- Job: hold the upper end of the fixed toothed belt on which a gantry's tool slide climbs, and draw it tight.
- Datum: x inward from the belt's cut end, y from its middle, z from the wall behind it.
- Belt: 2GT, 9 wide, its back 0.63 thick and lying at z 8.4, teeth toward the wall. Past x 12 it runs free.
- A plate, 12 x 22 x 2, covers the belt's first 12 mm and is drawn down by M3 screws at x 6, y ±7.2. It should squeeze the belt by 0.1.
- Wall: 5 thick, ending at x 9; M3 threads at x 18 and 28, y −8.
- Belt set to 100 N, over 5 mm of adjustment; the drive adds up to 81 N.
- Dry laboratory air. 400 a year.

The belt must be pulled with control and then locked, so I separate the two. A lug, 6.5 long, reaches down beyond the wall's end; an M3 jack screw through it bears on that end and draws the belt. It starts 2.5 mm off the wall, and the two slots allow 2.5 mm each way.

The locking screws stand beside the belt, where a key reaches them. At about 1 kN each and a friction of 0.15 they grip with 150 N each. But the belt pulls 8 mm beside their line, and they stand only 10 mm apart: 181 N at worst puts 91 N along and 145 N across on each, 171 N together. Alone they would slip at 159 N. So the jack screw stays tight on the wall's end after locking; it stands under the belt's middle and takes the pull.

The head has six grooves, 0.8 deep, for the belt's teeth. Lands on both sides rise 0.53 mm, 0.1 less than the belt's back, so the plate squeezes the belt and then seats. The base is 3.5 thick and stays well under the free belt. It is milled from 6061, tumbled and anodised.

CAD program (CadQuery, mm):

```python
"""Z belt tensioner."""

import cadquery as cq

CLEARANCE = {2: 2.4, 2.5: 2.9, 3: 3.4, 4: 4.5, 5: 5.5}
XY_PITCH = 3
Z_PITCH = 2
BELT_W = 9
BELT_LINE = 8.4
BELT_BACK = {XY_PITCH: 1.2, Z_PITCH: 0.63}  # an HTD 3M and a 2GT belt without their teeth; with them they are 2.4 and 1.38 thick
CLAMP_PLATE, CLAMP_HOLES, BELT_SQUEEZE = (12, 22, 2), [(6, -7.2), (6, 7.2)], 0.1
BELT_TEETH = {XY_PITCH: (2, 1.2, 2), Z_PITCH: (1.2, 0.8, 1)}  # width and depth of the grooves that take their teeth, and the cutter
ANCHOR = (32, 10)
ANCHOR_SEAT = 3.5
ANCHOR_WINGS = 4.8
TENSIONER, TENSIONER_SLOTS, TENSIONER_TRAVEL, OVERHANG = (34, 11.5), [(18, -8), (28, -8)], 2.5, 9  # length and reach beside the belt; it stands so far over the wall's end
JACK_LUG, JACK_AT = (7, 4.7), (0, -2.3)  # width and depth


def block(x, y, z):
    """A box between two limits on each axis."""
    return cq.Workplane("XY", origin=(x[0], y[0], z[0])).box(
        x[1] - x[0], y[1] - y[0], z[1] - z[0], centered=False
    )


def clamped_teeth(pitch):
    """How far from a belt's end its clamped teeth lie."""
    return [(k + 0.5) * pitch for k in range(CLAMP_PLATE[0] // pitch)]


def belt_bed(pitch, low, line=BELT_LINE):
    """The head: the belt lies between two lands, which end a little under its back, at the height line."""
    (length, width, _), lands = CLAMP_PLATE, line - BELT_SQUEEZE
    half = BELT_W / 2 + 0.2
    head = block((0, length), (-width / 2, width / 2), (low, lands)).edges("|Z").fillet(1)
    return head.cut(block((0, length), (-half, half), (line - BELT_BACK[pitch], lands)))


def tensioner_blank(pitch):
    """Holds the belt's upper end. A jack screw in its lug bears on the wall's end and draws the belt tight; two screws beside the belt then lock it."""
    (length, reach), half, head, (lug_width, lug_depth) = TENSIONER, ANCHOR[1] / 2, CLAMP_PLATE[0], JACK_LUG
    lug, side = OVERHANG - TENSIONER_TRAVEL, CLAMP_PLATE[1] / 2

    base = block((0, length), (-reach, half), (0, ANCHOR_SEAT)).edges("|Z").fillet(1)
    wing = (
        block((0, head), (-side, half), (ANCHOR_SEAT, ANCHOR_WINGS))
        .edges("|Z and (<X or <Y)")
        .fillet(1)
    )
    jack_lug = (
        block((0, lug), (-lug_width / 2, lug_width / 2), (-lug_depth, 0))
        .edges("|Z")
        .fillet(0.5)
    )
    clamp_holes = cq.Workplane("XY").pushPoints(CLAMP_HOLES).circle(3 / 2).extrude(BELT_LINE)
    jack_hole = cq.Workplane("YZ").center(*JACK_AT).circle(3 / 2).extrude(lug)
    slots = (
        cq.Workplane("XY")
        .pushPoints(TENSIONER_SLOTS)
        .slot2D(2 * TENSIONER_TRAVEL + CLEARANCE[3], CLEARANCE[3])
        .extrude(ANCHOR_SEAT)
    )
    return (
        base.union(wing)
        .union(belt_bed(pitch, ANCHOR_WINGS))
        .union(jack_lug)
        .cut(clamp_holes)
        .cut(jack_hole)
        .cut(slots)
    )


pitch = Z_PITCH
line = BELT_LINE
anchor = tensioner_blank(pitch)

width, depth, cutter = BELT_TEETH[pitch]
groove_half = (BELT_W + cutter) / 2
groove = (
    block(
        (-width / 2, width / 2),
        (-groove_half, groove_half),
        (line - BELT_BACK[pitch] - depth, line),
    )
    .edges("|Z")
    .fillet(cutter / 2)
)
for x in clamped_teeth(pitch):
    anchor = anchor.cut(groove.translate((x, 0, 0)))

result = anchor
```
